- Job: keep water and grit out of the hub of a small caster wheel under a robotic mower, where two ball bearings run.
- Datum: the hub's flat outer face; depths go inward, in mm.
- The polypropylene hub is bored 30 diameter to a depth of 3, then 26.1, tapering to 26.0, down to 8. The bearing's face lies at 9.
- A 26 × 2.5 O-ring lies in the wide part of the bore.
- The axle's head, 12.2 across, comes up to a depth of 4.5 and doesn't turn with the wheel.
- The cap turns with the wheel. It carries no load but knocks from grass and stones.
- Hose water, fertiliser, frost.
- 100,000 a year.

The cap has to hold itself in the hub, squeeze the O-ring and stay off the standing axle.

I mould it in PP, like the hub, so both shrink alike in frost and the fit stays. A hollow spigot is pressed into the narrow bore. At the brief's 26.1 to 26.0 it has only about 0.03 mm of interference on the diameter. That is too little to hold the cap: moulding shifts each of the two diameters by about 0.1 mm either way, so a pair can come out 0.17 mm loose, with only the O-ring's friction to keep the cap in. So I ask the hub's designer to bring the narrow bore down by 0.3 mm, to 25.8 tapering to 25.7; the fit is then 0.13 to 0.53 mm tight, at most 2% of the diameter and shared between two PP walls. A spigot 0.3 mm thicker would hold as well, but would squeeze the O-ring by over a quarter. The spigot's end is tapered to find the bore, and stops at 7.5, which is 1.5 mm short of the bearing.

The same spigot is the O-ring's inner wall. The gap out to the wide bore is just under 2 mm, so the 2.5 mm ring is squeezed by about a fifth. It seals radially, and doesn't depend on how hard the cap was pushed home.

A 34 mm flange, 2 mm thick with a bevelled edge, rests on the hub's face and sets the depth. The hollow is 22 mm wide, which leaves almost 5 mm all round the axle's head.

The part in build123d (millimetres):

```python
"""Caster cap. Its spigot is pressed into the hub, and carries a 26 x 2.5 O-ring.
It is drawn for a narrow bore of 25.8, tapering to 25.7, in the hub.
The hub's outer face lies at z = 14, and z runs outward: a depth d is at z = 14 - d."""

import math
from build123d import *

def outline(corners, z=0.0, inset=0.0):
    """A closed wire at height z round corners (x, y, radius), drawn in by inset."""
    points = [Vector(c[0], c[1], z) for c in corners]
    hand = math.copysign(1, sum(a.cross(b).Z for a, b in zip(points, points[1:] + points[:1])))
    turns = []
    for k, (point, corner) in enumerate(zip(points, corners)):
        a, b = (point - points[k - 1]).normalized(), (points[(k + 1) % len(points)] - point).normalized()
        point += Vector(-a.Y - b.Y, a.X + b.X) * (hand * inset / (1 + a.dot(b)))
        angle = math.atan2(a.cross(b).Z, a.dot(b))
        r = max(corner[2] - inset * math.copysign(1, angle * hand), 0.4) if len(corner) > 2 and corner[2] else 0
        back = r * abs(math.tan(angle / 2))
        turns.append((point - a * back, point + (b - a).normalized() * (r / math.cos(angle / 2) - r), point + b * back) if r else (point,))
    edges = []
    for turn, following in zip(turns, turns[1:] + turns[:1]):
        if len(turn) == 3:
            edges.append(Edge.make_three_point_arc(*turn))
        edges.append(Edge.make_line(turn[-1], following[0]))
    return Wire(edges)


def turned(profile, x=0, y=0, on=Plane.XY):
    """A round body from its half section (r, z, corner radius), upright at x, y."""
    return on * (Pos(x, y) * Solid.revolve(Plane.XZ * Face(outline(profile)), 360, Axis.Z))


with BuildPart() as cap:
    add(turned([(0, 16), (15.5, 16), (17, 15), (17, 14), (13.11, 14), (13.035, 7.5), (12.5, 6.5), (11.2, 6.5), (11, 14), (0, 14)]))

result = cap.part
```
